Behind the winding of a servo motor this part joins nine coils into three phases and a star point, carries 2.9 A and for 2 s a peak of 9.3 A, from a 320 V supply, and holds the socket for the phase leads; 3,000 a year. It lies in a plastic cap with a 64.6 mm inside diameter, round a fixed bearing hub of 35 mm, and is held by three 2 mm studs on a 43.4 mm circle at 40, 160 and 280 degrees. Counting angles from the first coil's start, counter-clockwise as seen from behind, nine 0.7 mm wires arrive at 29.5 mm radius every 40 degrees from 0 and nine at 22.6 mm every 40 degrees from 20, the socket has three 1 mm posts in a row across the radius, 5 mm apart about a point at 26 mm and 40 degrees, and the cap has a pocket 8.1 mm wide at 335 degrees, from 24.15 mm radius outward.

Eighteen wire ends in a ring could be spliced by hand, but then every motor depends on someone picking the right pairs. An etched board makes the pattern once. FR4, 1.6 mm thick, stands the soldering and carries the socket when the plug is pushed in.

A bare board would join nothing, so the copper is drawn with it. On the rear face, tracks 2 mm wide and 0.07 mm thick join each inner wire from 60 to 260 degrees to the outer one 60 degrees further on, the outer wires at 0, 40 and 80 degrees each to the nearest post, and the inner ones at 300, 340 and 20 degrees to each other as the star point. That puts three coils in series in each phase. The wire and post holes have 2 mm pads on both faces and are plated through, and keep the sizes below once plated. The socket rests on the copper, 0.07 mm off the board.

The tracks curve, because straight ones would run into the next coil's pad. Copper of different joints is at least 2.4 mm apart, where 1.6 mm is needed. All of it lies between 21.6 and 30.5 mm radius, which leaves 4.1 mm to the earthed hub, where 3 mm is needed. The star point's track passes the notch below 0.35 mm from its edge, enough for a milled one.

The ring is 64 mm outside and 38 mm inside, so it clears the cap by 0.3 mm and the hub by 1.5 mm. The wires get 1 mm holes, a close fit that still takes all 18 at once, and the posts 1.3 mm. The stud holes are 2.2 mm, because studs and wires together must not fight over the board's place.

A notch, 8.5 mm wide and open to the rim, goes round the pocket with 0.2 mm to spare. It also makes it impossible to fit the board a third of a turn out, which the studs alone would allow.

The part in FreeCAD (millimetres):

```python
"""Connection board; z = 0 is its face toward the winding, and z rises toward the rear."""

import FreeCAD as App
import Part
from FreeCAD import Vector
from math import cos, radians, sin

SLOTS = 18
POLES = 6
COILS, COIL_SPAN = SLOTS // 2, 360 / POLES
COIL_PITCH = 360 / COILS
START_R = 29.5
FINISH_R = 22.6
CAP_WALL = 1
STUD_D = 2
STUD_CIRCLE = 43.4
STUD_PLAY = 0.2
BOARD_D, BOARD_BORE, BOARD_T = 64, 38, 1.6
WIRE_HOLE = 1
POST_HOLE = 1.3  # both are plated through, and have these sizes once plated
TRACK_W, COPPER_T = 2, 0.07  # the pads are as wide as the tracks
PHASE_SOCKET_R = 26
PHASE_SOCKET_TURN = COIL_PITCH
PHASE_PITCH = 5
PTC_SOCKET, PTC_SOCKET_R, PTC_SOCKET_TURN = (6, 4, 15, 5), 27.2, -25
PLUG_PLAY = 0.05
POCKET_HALF, POCKET_R = PTC_SOCKET[0] / 2 + PLUG_PLAY, PTC_SOCKET_R - PTC_SOCKET[1] / 2 - PLUG_PLAY  # inside of the cap's pocket, which holds a thermistor's (PTC) socket; CAP_WALL is added below
BOARD_NOTCH_R, BOARD_NOTCH_W = POCKET_R - CAP_WALL - 0.2, 2 * (POCKET_HALF + CAP_WALL + 0.2)


def polar(r, angle):
    return Vector(r * cos(radians(angle)), r * sin(radians(angle)), 0)


def ring_of(circle, count, turn):
    return [polar(circle / 2, turn + k * 360 / count) for k in range(count)]


STUDS = ring_of(STUD_CIRCLE, 3, PHASE_SOCKET_TURN)
PHASE_POLES = [(0, k * PHASE_PITCH) for k in (-1, 0, 1)]


def radial(r, angle):
    """A place at that radius, with its x pointing outward."""
    return App.Placement(polar(r, angle), App.Rotation(Vector(0, 0, 1), angle))


COIL_ENDS = [(START_R, 0), (FINISH_R, COIL_SPAN)]
WIRE_PLACES = [polar(r, a + k * COIL_PITCH) for k in range(COILS) for r, a in COIL_ENDS]
POSTS = [radial(PHASE_SOCKET_R, PHASE_SOCKET_TURN).multVec(Vector(x, y, 0)) for x, y in PHASE_POLES]

# Tracks, each an arc through three points, counter-clockwise: from coil to coil, the star point, and to the outer two posts
LINKS = [[polar(FINISH_R + (START_R - FINISH_R) * part, k * COIL_PITCH + COIL_SPAN * (1 + part)) for part in (0, 0.5, 1)] for k in range(COILS - 3)]
STAR = [polar(FINISH_R, k * COIL_PITCH - COIL_SPAN) for k in range(3)]
FEEDS = [[polar(START_R, 0), polar(28, 15), POSTS[0]], [POSTS[2], polar(28, 65), polar(START_R, 2 * COIL_PITCH)]]


def face_of(curves):
    return Part.Face(Part.Wire([c.toShape() for c in curves]))


def arc_track(points):
    """Face of a track along the arc through three points, with round ends."""
    centre = Part.Circle(*points).Center
    out = [(p - centre).normalize() * (TRACK_W / 2) for p in points]
    a, b, c = [p + o for p, o in zip(points, out)]
    d, e, f = [p - o for p, o in zip(points, out)]
    start_tip = points[0] + Vector(out[0].y, -out[0].x, 0)
    end_tip = points[2] + Vector(-out[2].y, out[2].x, 0)
    return face_of([Part.Arc(a, b, c), Part.Arc(c, end_tip, f), Part.Arc(f, e, d), Part.Arc(d, start_tip, a)])


def straight_track(length):
    """Face of a track along x from the origin, with round ends."""
    h = TRACK_W / 2
    a, b, c, d = Vector(0, -h, 0), Vector(length, -h, 0), Vector(length, h, 0), Vector(0, h, 0)
    return face_of([
        Part.LineSegment(a, b),
        Part.Arc(b, Vector(length + h, 0, 0), c),
        Part.LineSegment(c, d),
        Part.Arc(d, Vector(-h, 0, 0), a),
    ])


def holes(places, d):
    return [Part.makeCylinder(d / 2, BOARD_T + 2, p - Vector(0, 0, 1)) for p in places]


board = Part.makeCylinder(BOARD_D / 2, BOARD_T).cut(Part.makeCylinder(BOARD_BORE / 2, BOARD_T))
notch = Part.makeBox(BOARD_D / 2, BOARD_NOTCH_W, BOARD_T, Vector(0, -BOARD_NOTCH_W / 2, 0))
notch = notch.makeFillet(1, [e for e in notch.Edges if e.BoundBox.ZLength > BOARD_T / 2])
board = board.cut(notch.transformed(radial(BOARD_NOTCH_R, PTC_SOCKET_TURN).toMatrix()))

# tracks on the rear face, where their round ends are the pads
tracks = [arc_track(points) for points in (*LINKS, STAR, *FEEDS)]
tracks.append(straight_track(START_R - PHASE_SOCKET_R).transformed(radial(PHASE_SOCKET_R, PHASE_SOCKET_TURN).toMatrix()))
copper = [t.translated(Vector(0, 0, BOARD_T)).extrude(Vector(0, 0, COPPER_T)) for t in tracks]

# pads on the face toward the winding
copper += [Part.makeCylinder(TRACK_W / 2, COPPER_T, p - Vector(0, 0, COPPER_T)) for p in WIRE_PLACES + POSTS]
board = board.multiFuse(copper).removeSplitter()

board = board.cut(holes(WIRE_PLACES, WIRE_HOLE) + holes(STUDS, STUD_D + STUD_PLAY) + holes(POSTS, POST_HOLE))

result = board
Part.show(result)
```
